A leg carries one sprung, steered wheel of a wheelchair from its steering shaft. Four a year are of this hand. Datum: the wheel's middle; x toward the swing arm's pivot, y outboard, z up.

- Steering shaft: flange 68 across at z 237, on the z axis, with a 20 mm pilot and four M8 threads on a 48 circle.
- Swing arm's pivot: a 25 mm sleeve with an M12 screw, at x 95, z 0, against a face at y −64.
- Strut's upper stud: 14 mm spigot with an M10 screw, at x 0, z 195, on the same face.
- A clip for the wheel's leads, near the strut.
- Tyre: 400 × 90, rising 20 mm. A sensor ring, 81 across, turns on the axle from y −51 to −61.

A kerb drop puts 2.0 kN up at the tyre; the strut takes it at y −99.5. Road dirt and splashes.

Wheel and strut pull 99.5 mm apart, so the swing arm twists its pivot with 2.0 kN × 99.5 mm = 199 N m. The blade bends flatwise under that. At its narrowest, 44 × 10 just above the pivot, this gives 271 MPa. S355 allows 355; 6061 aluminium, at about 275, would have no margin.

One 10 mm plate is laser-cut and bent once, with an inside radius of 20. The top, 70 wide, lies under the shaft's flange and ends in a half round. The blade runs down 9 mm inboard of the tyre, then slants across to the pivot, which keeps it clear of the sensor ring.

The pilot hole centres the shaft, and its M8 screws are countersunk from below, over the rising tyre. The strut's screw is sunk on the wheel's side too. The pivot has an M12 thread, the clip an M4. Holes are finished in a jig after bending; powder coating keeps off rust.

The part in CadQuery (millimetres):

```python
"""Leg B."""

import cadquery as cq

CLEAR = {3: 3.4, 4: 4.5, 5: 5.5, 6: 6.6, 8: 9, 10: 11, 12: 13}  # ISO 273 clearance holes
SUNK_HEAD = 2.24  # ISO 10642 head, times the thread
LEAD_IN = 0.5
STEM_PILOT_D = 20
STEM_BOLT_CIRCLE = 48
LEG_T, LEG_R, LEG_IN, LEG_W, LEG_TOP = 10, 20, 54, 70, 237
ARM_REACH = 95
ARM_BOSS_D = 44
STRUT_L = 150
STRUT_LOW = 45
STUD_SPIGOT_D = 14
CLIP_X = -20
CLIP_Z = 170


def near(x, y, z):
    return cq.selectors.NearestToPointSelector((x, y, z))


def make_leg_b():
    """Bent plate from the steering shaft down the inner side of the wheel. The origin is the wheel's middle; inboard is -y."""
    half, eye, strut = LEG_W / 2, ARM_BOSS_D / 2, STRUT_LOW + STRUT_L
    outer = LEG_IN + LEG_T

    # the bent sheet, longer than the leg at its lower end
    sheet = (
        cq.Workplane("YZ")
        .polyline([
            (half, LEG_TOP),
            (-outer, LEG_TOP),
            (-outer, -ARM_BOSS_D),
            (-LEG_IN, -ARM_BOSS_D),
            (-LEG_IN, LEG_TOP - LEG_T),
            (half, LEG_TOP - LEG_T),
        ])
        .close()
        .extrude(2 * ARM_REACH, both=True)
        .edges(near(0, -LEG_IN, LEG_TOP - LEG_T)).fillet(LEG_R)
        .edges(near(0, -outer, LEG_TOP)).fillet(LEG_R + LEG_T)
    )

    # the outline seen from the side of the wheel
    blade = (
        cq.Workplane("XZ")
        .moveTo(-half, LEG_TOP)
        .lineTo(-half, strut - 25)
        .lineTo(ARM_REACH - eye, 45)
        .lineTo(ARM_REACH - eye, 0)
        .threePointArc((ARM_REACH, -eye), (ARM_REACH + eye, 0))
        .lineTo(ARM_REACH + eye, 62)
        .lineTo(half, strut - 15)
        .lineTo(half, LEG_TOP)
        .close()
        .extrude(2 * LEG_IN, both=True)
        .edges(near(-half, 0, strut - 25)).fillet(30)
        .edges(near(ARM_REACH - eye, 0, 45)).fillet(40)
        .edges(near(ARM_REACH + eye, 0, 62)).fillet(60)
        .edges(near(half, 0, strut - 15)).fillet(30)
    )

    # the round end under the stem
    top = cq.Workplane("XY", origin=(0, 0, LEG_TOP))
    corners = (
        top.center(0, half / 2).rect(LEG_W, half).extrude(-LEG_T)
        .cut(top.circle(half).extrude(-LEG_T))
    )
    plate = sheet.intersect(blade).cut(corners)

    # stem pilot with its lead-in
    plate = (
        plate.copyWorkplane(top)
        .pushPoints([(0, 0)])
        .cskHole(STEM_PILOT_D, STEM_PILOT_D + 2 * LEAD_IN, 90, depth=LEG_T)
    )

    # stem screws, sunk from below
    below = cq.Workplane(cq.Plane((0, 0, LEG_TOP - LEG_T), (1, 0, 0), (0, 0, -1)))
    plate = (
        plate.copyWorkplane(below)
        .polarArray(STEM_BOLT_CIRCLE / 2, 45, 360, 4)
        .cskHole(CLEAR[8], SUNK_HEAD * 8, 90, depth=LEG_T)
    )

    # holes in the upright, as (z, x)
    plate = (
        plate.copyWorkplane(cq.Workplane("ZX", origin=(0, -LEG_IN, 0)))
        .pushPoints([(0, ARM_REACH)])
        .hole(12, LEG_T)  # M12
        .pushPoints([(strut, 0)])
        .cskHole(STUD_SPIGOT_D, SUNK_HEAD * 10, 90, depth=LEG_T)  # the strut's stud and its screw
        .pushPoints([(CLIP_Z, CLIP_X)])
        .hole(4, LEG_T)  # M4
    )
    return plate


result = make_leg_b()
```
